- Holds a quadcopter's battery socket while the pilot pulls the plug out rearward with up to 80 N.
- Datum: the top of a 2 mm plate, under the middle of the socket's waist; x across, y rearward.
- Socket: lies on the plate, 28 mm wide and 14 mm high. From y = -3 to 3 its sides are waisted to 26 mm. All its long edges are broken, by a 2 mm radius at -x and a 3 mm chamfer at +x.
- Plate: 42 mm wide, ends at y = 11. Holes of 3.2 mm at (±16.4, 0), and of 2.2 mm at (-15.4, -5.5) and (15.4, 5.5).
- Screws: 2.9 x 9.5 mm tapping screws from below.
- A receiver, 19 x 12 mm and 1.5 g, is taped on top.
- Free height above the plate: 18 mm, without the receiver.
- -10 to 40 °C. 1,000 a year.

The pull has to go from the waist into the plate, and not into the socket's solder joints. A saddle in PA6 does that: tough enough for tapping screws, and moulded in two halves with no slides.

Two bosses, 6.4 mm wide and 5.6 mm long, sit in the waist with 0.2 mm of play. Between the socket's broken edges, each catches 0.8 mm of shoulder at the top and, with its draft, 0.7 mm at the bottom. If 8 mm of its height bears, 40 N a side gives about 7 MPa. The screws run up these same bosses, so the load has a short way to the plate. The 2.3 mm pilot holes are 8.5 mm long, and the screws reach 7.5 mm into them.

Cheeks 2.4 mm thick stand beside the socket. Each ends in one tapered peg; the two pegs enter the 2.2 mm holes and keep the saddle square. They are 1.7 mm long, so they don't come through the plate.

The roof is 2.5 mm thick and flat for the receiver, 16.5 mm above the plate. Fillets of 0.6 mm join it to the legs.

The model, in CadQuery:

```python
"""Plug holder. A saddle over the battery socket (PLUG in the names below), with its origin under the roof, 14 mm above the plate. Its two screw bosses sit in the socket's waist and take the pull"""

import cadquery as cq

DRAFT = 1
PLUG_W = 28
PLUG_T = 14
PLUG_WAIST = 26
PLUG_WAIST_L = 6
PLUG_PLAY = 0.2
HOLDER_HALF, HOLDER_L, HOLDER_ROOF, HOLDER_CHEEK, HOLDER_BOSS, HOLDER_ROOT_R = 20.6, 17, 2.5, 2.4, 6.4, 0.6
HOLDER_PILOT, HOLDER_PILOT_L, HOLDER_CORE, PEG_D, PEG_H, PEG_Y = 2.3, 8.5, 3, 1.9, 1.7, 5.5
HOLDER_SCREW_X, CHEEK_X = (PLUG_WAIST + HOLDER_BOSS) / 2 + PLUG_PLAY, (PLUG_W + HOLDER_CHEEK) / 2 + PLUG_PLAY
PEGS = [(s * CHEEK_X, s * PEG_Y) for s in (-1, 1)]
SCREWS = [(s * HOLDER_SCREW_X, 0) for s in (-1, 1)]
BOSS_L = PLUG_WAIST_L - 2 * PLUG_PLAY

roof = cq.Sketch().rect(2 * HOLDER_HALF, HOLDER_L).vertices().fillet(1.5).reset()

# the cheeks with the outer halves of the bosses
legs = (
    cq.Sketch()
    .push([(-CHEEK_X, 0), (CHEEK_X, 0)])
    .rect(HOLDER_CHEEK, HOLDER_L - 2)
    .reset()
    .push([(s * (HOLDER_SCREW_X + HOLDER_BOSS / 4), 0) for s in (-1, 1)])
    .rect(HOLDER_BOSS / 2, BOSS_L)
    .reset()
    .clean()
    .vertices(-cq.selectors.BoxSelector((-CHEEK_X, -HOLDER_L, -1), (CHEEK_X, HOLDER_L, 1)))
    .fillet(1)
    .reset()
)

# the inner halves of the bosses, which meet the cheeks in sharp corners
inner_bosses = (
    cq.Workplane("XY")
    .pushPoints([(s * (HOLDER_SCREW_X - HOLDER_BOSS / 4), 0) for s in (-1, 1)])
    .rect(HOLDER_BOSS / 2, BOSS_L)
    .extrude(-PLUG_T, taper=DRAFT / 2)
)

holder = (
    cq.Workplane("XY")
    .placeSketch(roof)
    .extrude(HOLDER_ROOF, taper=2 * DRAFT)
    .union(
        cq.Workplane("XY")
        .placeSketch(legs)
        .extrude(-PLUG_T, taper=DRAFT / 2)
        .union(inner_bosses)
    )
)
# the roots of the legs, inside the roof's rim
holder = holder.edges(
    cq.selectors.BoxSelector(
        (0.8 - HOLDER_HALF, 0.8 - HOLDER_L / 2, -0.1),
        (HOLDER_HALF - 0.8, HOLDER_L / 2 - 0.8, 0.1),
    )
).fillet(HOLDER_ROOT_R)
holder = (
    holder.copyWorkplane(cq.Workplane("XY", origin=(0, 0, -PLUG_T)))
    .pushPoints(PEGS)
    .circle(PEG_D / 2)
    .extrude(-PEG_H, taper=8 * DRAFT)
    .copyWorkplane(cq.Workplane("XY", origin=(0, 0, HOLDER_PILOT_L - PLUG_T)))
    .pushPoints(SCREWS)
    .circle(HOLDER_CORE / 2)
    .cutBlind(PLUG_T, taper=-DRAFT)
    .copyWorkplane(cq.Workplane("XY", origin=(0, 0, -PLUG_T)))
    .pushPoints(SCREWS)
    .circle(HOLDER_PILOT / 2)
    .cutBlind(PLUG_T)
)

result = holder
```
